A stack-handling tower with an overhanging beam needs a foot that lies flat on a hall floor and takes M16 anchors; 30 are needed a year. Measured from one post's centre, four 80 mm square posts stand at (0, 0), (490, 0), (0, 670) and (490, 670), each with four M10 screws on a 36 mm square, and two lift legs at (30, 232) and (30, 528), each with two M10 screws 70 apart along the first axis. It also carries a 27 kg transformer at (315, -182) on M8 at 104 x 170, its cover on M6 at (95 and 415, -300 and -64), valves on M5 at (507, -292 and -92), a junction box on M6 at (380, 425 and 575) and an M6 earth point at (310, 620), and when the carriage hits its end buffer the posts at (0, 0) and (490, 0) pull up with about 5 kN each.

Everything stands on one surface, so I use one S235 plate, 610 x 1,140 x 20 mm, laser-cut, drilled and painted. The posts and legs are screwed from below. Their M10 heads must not touch the floor, so the counterbores are 11 deep, which leaves 9 mm of steel under each head for about 1.25 kN.

The plate runs on past the two posts that pull up, to carry the transformer, and its end anchors sit 337 mm beyond them. The weakest section is the nearest row of counterbores, 319 mm from the anchors. If those two anchors took the whole 10 kN, it would see 10,000 x 319 / (538 x 20² / 6) = 89 MPa, well below yield at 225. The four anchor holes are 18 mm, near the corners and outside the posts.

Transformer, cover, valves, box and earth lug go into threads cut straight into the plate, since 20 mm gives enough depth and no nut could be held underneath.

With its four anchor holes alone, nothing could be fastened to the plate. So it also has, at the places in the brief, 20 holes of 11 mm for posts and legs, counterbored from below 18 mm wide and 11 deep, and 13 threads: four M8 and seven M6 right through, and two M5 15 deep.

The part in build123d (millimetres):

```python
"""Base plate. The origin is the middle of its underside; the post at the brief's (0, 0) stands at (-245, -205)."""

from build123d import *

BASE_X, BASE_Y, BASE_T = (-590, 20), (-650, 490), 20
HEAD_SUNK = 11  # keeps the M10 heads off the floor
CUT = Mode.SUBTRACT


def size_of(span):
    return span[1] - span[0]


def pull(sketch, plane, span, mode=Mode.ADD):
    """Extrudes a flat sketch, laid on plane, over a span of the axis that is square to it."""
    axis = Vector(*(abs(v) for v in plane.z_dir))
    extrude(Pos(axis * span[0]) * plane.location * sketch, amount=size_of(span), dir=axis, mode=mode)


def rods(plane, centres, d, span, mode=Mode.ADD):
    with BuildSketch() as circles:
        with Locations(*centres):
            Circle(d / 2)
    pull(circles.sketch, plane, span, mode)


def pads(plane, centres, size, span, r=0, mode=Mode.ADD):
    with BuildSketch() as shapes:
        with Locations(*centres):
            RectangleRounded(*size, r) if r else Rectangle(*size)
    pull(shapes.sketch, plane, span, mode)


def grid(centre, columns, rows, pitch):
    return [(centre[0] + (i - (columns - 1) / 2) * pitch[0], centre[1] + (k - (rows - 1) / 2) * pitch[1]) for i in range(columns) for k in range(rows)]


POST_SCREWS = [screw for post in grid((0, 130), 2, 2, (490, 670)) for screw in grid(post, 2, 2, (36, 36))]
LEG_SCREWS = grid((-215, 175), 2, 2, (70, 296))
TRANSFORMER_SCREWS = grid((70, -387), 2, 2, (104, 170))
COVER_SCREWS = grid((10, -387), 2, 2, (320, 236))
VALVE_SCREWS = grid((262, -397), 1, 2, (0, 200))
BOX_SCREWS = grid((135, 295), 1, 2, (0, 150))
EARTH_SCREW = [(65, 415)]


with BuildPart() as part:
    pads(Plane.XY, [(0, 0)], (size_of(BASE_X), size_of(BASE_Y)), (0, BASE_T), 4)
    rods(Plane.XY, grid((0, 0), 2, 2, (size_of(BASE_X) - 200, size_of(BASE_Y) - 56)), 18, (0, BASE_T), CUT)  # M16 floor anchors
    rods(Plane.XY, POST_SCREWS + LEG_SCREWS, 11, (0, BASE_T), CUT)  # M10, from below
    rods(Plane.XY, POST_SCREWS + LEG_SCREWS, 18, (0, HEAD_SUNK), CUT)
    # Threads are drawn at their outer diameter
    rods(Plane.XY, TRANSFORMER_SCREWS, 8, (0, BASE_T), CUT)  # M8
    rods(Plane.XY, COVER_SCREWS + BOX_SCREWS + EARTH_SCREW, 6, (0, BASE_T), CUT)  # M6
    rods(Plane.XY, VALVE_SCREWS, 5, (BASE_T - 15, BASE_T), CUT)  # M5, 15 deep
    rods(Plane.XY, VALVE_SCREWS, 4.2, (BASE_T - 17, BASE_T), CUT)  # and its drill, 17 deep

result = part.part
```
